Two arms hold a camera rail in front of an exoskeleton wearer's belly, and the whole bracket pulls off forward. This is the left arm.

Positions in mm: outboard from the body's middle, rearward from the hip axis, up from the rail's middle.

- Rail: its rear face is 180 ahead of the hip axis; M5 screws from behind, at 38 and 52 outboard, enter the rail by 5.
- Waist block: inboard face at 183 outboard, from 18 ahead to 32 behind the axis, 26 high about the middle. A rib on it, 10 wide and 4 high, runs fore and aft, 3 above the middle.
- An M5 clamp bolt stays in the block, 7 behind and 3 up. Its 5 mm square neck is 4 long; its head is 13 across and 3 high and faces the wearer.
- The arm must find the block by feel and refuse to go on upside down.
- Bracket mass 0.5 kg. Two a year.

Grooves, flares and a bend in one piece, twice a year, make this a printed part. PA12 is stiff enough: the arm is a strip 34 mm high and 11 mm thick, standing on edge under a light camera.

It runs behind the rail, turns through a 70 mm outer radius round the belly and goes straight back to the block. At 11 mm thick it leaves a 16 mm screw its 5 mm in the rail.

The groove is 10.6 mm wide and 4.3 mm deep, an easy slide on the rib. Over the last 8 mm it flares by 2 mm a side, and the tip is bevelled, so the arm steers itself on. A 5 mm lip passes just over the block's top. With the rib off centre, it blocks an inverted arm.

The slot for the bolt's neck is open at the tip, so the arm slides off while the bolt stays. A 2 mm recess lowers the head toward the arm's face.

The model, in CadQuery:

```python
"""Camera arm left."""

import cadquery as cq

LINK_X = 209
ARM_H = 34
ARM_T = 11
ARM_R = 70
ARM_END = 31
BLOCK_W = 26
BLOCK_H = 26
BLOCK_Y = (-18, 32)
THUMB_Y = 7
RIB_W, RIB_H, RIB_PLAY, RIB_RISE, LIP_W = 10, 4, 0.6, 3, 5  # with the rib off centre, the arm's lip lets it on one way up only
ARM_LEAD = 3
FLARE_L = 8
BOLT_RECESS = 2
BOLT_HEAD = (13, 3)
BOLT_NECK = (5, 4)
RAIL = 20
RAIL_Y = -190
RAIL_SCREWS = (38, 52)
CLEAR = {3: 3.4, 4: 4.5, 5: 5.5, 6: 6.6, 8: 9}

ARM_X = LINK_X - BLOCK_W


def make_camera_arm_left():
    """Its tip is bevelled and its groove flared, so that it finds the end block by itself."""
    back, (front, tip), lip = RAIL_Y + RAIL / 2, BLOCK_Y, (BLOCK_H + RIB_PLAY) / 2
    arm = (
        cq.Workplane("XY", origin=(0, 0, -ARM_H / 2))
        .moveTo(ARM_END, back)
        .lineTo(ARM_X - ARM_R, back)
        .tangentArcPoint((ARM_X, back + ARM_R), relative=False)
        .lineTo(ARM_X, tip)
        .lineTo(ARM_X - ARM_T, tip)
        .lineTo(ARM_X - ARM_T, back + ARM_R)
        .tangentArcPoint((ARM_X - ARM_R, back + ARM_T), relative=False)
        .lineTo(ARM_END, back + ARM_T)
        .close()
        .extrude(ARM_H)
    )
    arm = arm.union(
        cq.Workplane("YZ", origin=(ARM_X, 0, 0))
        .polyline([(front, lip), (tip - 2 * FLARE_L, lip), (tip - FLARE_L, lip + 2), (tip - FLARE_L, ARM_H / 2), (front, ARM_H / 2)])
        .close()
        .extrude(LIP_W)
    )
    arm = arm.cut(
        cq.Workplane("XY", origin=(0, 0, -ARM_H))
        .polyline([(ARM_X, tip), (ARM_X - ARM_LEAD, tip), (ARM_X, tip - FLARE_L)])
        .close()
        .extrude(2 * ARM_H)
    )

    groove_w, groove_h, flare = RIB_W + RIB_PLAY, 2 * RIB_H + RIB_PLAY, ARM_LEAD - 1
    arm = arm.cut(
        cq.Workplane("ZX", origin=(ARM_X, front, RIB_RISE))
        .rect(groove_w, groove_h)
        .extrude(tip - front)
    )
    arm = arm.cut(
        cq.Workplane("ZX", origin=(ARM_X, tip - FLARE_L, RIB_RISE))
        .rect(groove_w, groove_h)
        .workplane(offset=FLARE_L)
        .rect(groove_w + 2 * flare, groove_h + 2 * flare)
        .loft()
    )

    for width, depth in ((BOLT_NECK[0] + RIB_PLAY, ARM_T), (BOLT_HEAD[0] + 1, BOLT_RECESS)):  # open slot and recess for the clamp bolt
        inner = cq.Workplane("YZ", origin=(ARM_X - ARM_T, 0, 0))
        slot = (
            inner.moveTo(THUMB_Y - width / 2 - 2 + ARM_H, RIB_RISE)
            .rect(2 * ARM_H, width)
            .extrude(depth)
            .edges("|X")
            .fillet(2)
        )
        mouth = (
            cq.Workplane("YZ", origin=(ARM_X - ARM_T, 0, 0))
            .polyline([
                (tip, RIB_RISE - width / 2 - 1.5),
                (tip, RIB_RISE + width / 2 + 1.5),
                (tip - FLARE_L, RIB_RISE + width / 2),
                (tip - FLARE_L, RIB_RISE - width / 2),
            ])
            .close()
            .extrude(depth)
        )
        arm = arm.cut(slot).cut(mouth)

    return arm.cut(
        cq.Workplane("ZX", origin=(0, back, 0))
        .pushPoints([(0, x) for x in RAIL_SCREWS])
        .circle(CLEAR[5] / 2)
        .extrude(ARM_T)
    )


result = make_camera_arm_left()
```
